- An end wheel of the one conveyor roller that also drains static charge from car body skids; it must conduct.
- Datum: the roller's middle.
- The skid's runner is 50 mm wide, centred 400 mm out, and needs 5 mm of play before it is guided on its outer side. Skids may arrive 20 mm aside; the runner's nose tapers by 9 mm on each side.
- The other rollers run at 125 mm diameter.
- A driven tube, ground to 41.56 mm at its end, reaches 395 mm out. Peak torque is 90 Nm.
- A 6205 bearing (52 × 15 mm) sits in the wheel, its outer face at 444 mm. Its inner ring stands still on a fixed 25 mm shaft, and the wheel must clear it. A 30 mm distance tube round the shaft passes through the wheel.
- Worst load 5 kN a wheel.
- Room inward: a fixed cover at 330 mm.
- 40 a year.

Conducting rules out an ordinary plastic tread, so the runner rolls directly on steel. The runners are painted, and their undersides must be bared where they roll, or the paint insulates the skid from the wheel. The wheel is turned in one piece from C45, which wears slowly under the runners. Its tread is 125 mm in diameter, to match the other rollers, and 62 mm wide.

The rim starts at 430 mm, 5 mm outside the runner. It is 160 mm in diameter and 14 mm thick, and 11 mm of that is a cone that steers a misplaced runner back onto the tread. With the 5 mm of play and the nose's 9 mm, it catches a skid up to 25 mm aside.

A neck, 70 mm in diameter and 23 long, reaches inward to 345 mm, clear of the cover. It lengthens the tube's seat to 50 mm, so a 0.06 mm press fit drives the wheel without a key. A 35 mm bore behind the seat leaves a shoulder for the tube, and clears the distance tube by 2.5 mm all round.

The bearing's seat is 15 mm deep. Behind it a 46 mm recess supports the outer ring and leaves the inner one free.

The model, in CadQuery:

```python
"""Steel wheel. Its outer face, 444 from the roller's middle, lies at z = 0, and -Z points to that middle."""

import cadquery as cq

BEARING_PRESS = 0.016
TREAD_D = 125
TREAD_W = 62
RIM_D = 160
RIM_T = 14
NECK_D = 70
NECK_L = 23
RIM_CONE = 11  # with the lane's play and the runners' noses it leads in a skid that comes 25 aside
TUBE_SEAT = 50
SEAT_D = 41.5
WHEEL_BORE = 35
BEARING_D, BEARING_W = 52, 15  # 6205
CONVEY_WHEEL_L = RIM_T + TREAD_W + NECK_L


def turned(points):
    """Revolves a half section (radius, z) about Z."""
    return cq.Workplane("XZ").polyline(points).close().revolve(360, (0, 0, 0), (0, 1, 0))


d = TREAD_D

end, bore, seat = -CONVEY_WHEEL_L, SEAT_D / 2, (BEARING_D - BEARING_PRESS) / 2
outside = [(RIM_D / 2, 0), (RIM_D / 2, RIM_CONE - RIM_T), (TREAD_D / 2 + 1.5, -RIM_T), (d / 2, -RIM_T), (d / 2, end + NECK_L), (NECK_D / 2, end + NECK_L), (NECK_D / 2, end)]
inside = [(bore, end), (bore, end + TUBE_SEAT), (WHEEL_BORE / 2, end + TUBE_SEAT), (WHEEL_BORE / 2, -BEARING_W - 2), (23, -BEARING_W - 2), (23, -BEARING_W), (seat, -BEARING_W), (seat, 0)]
wheel = (
    turned(outside + inside)
    .faces("<Z or >Z")
    .edges()
    .chamfer(1)
    .edges("%CIRCLE")
    .filter(lambda e: abs(e.Center().z - (end + NECK_L)) < 1e-3 and e.radius() > NECK_D / 2 + 1)
    .chamfer(1)
)

result = wheel
```
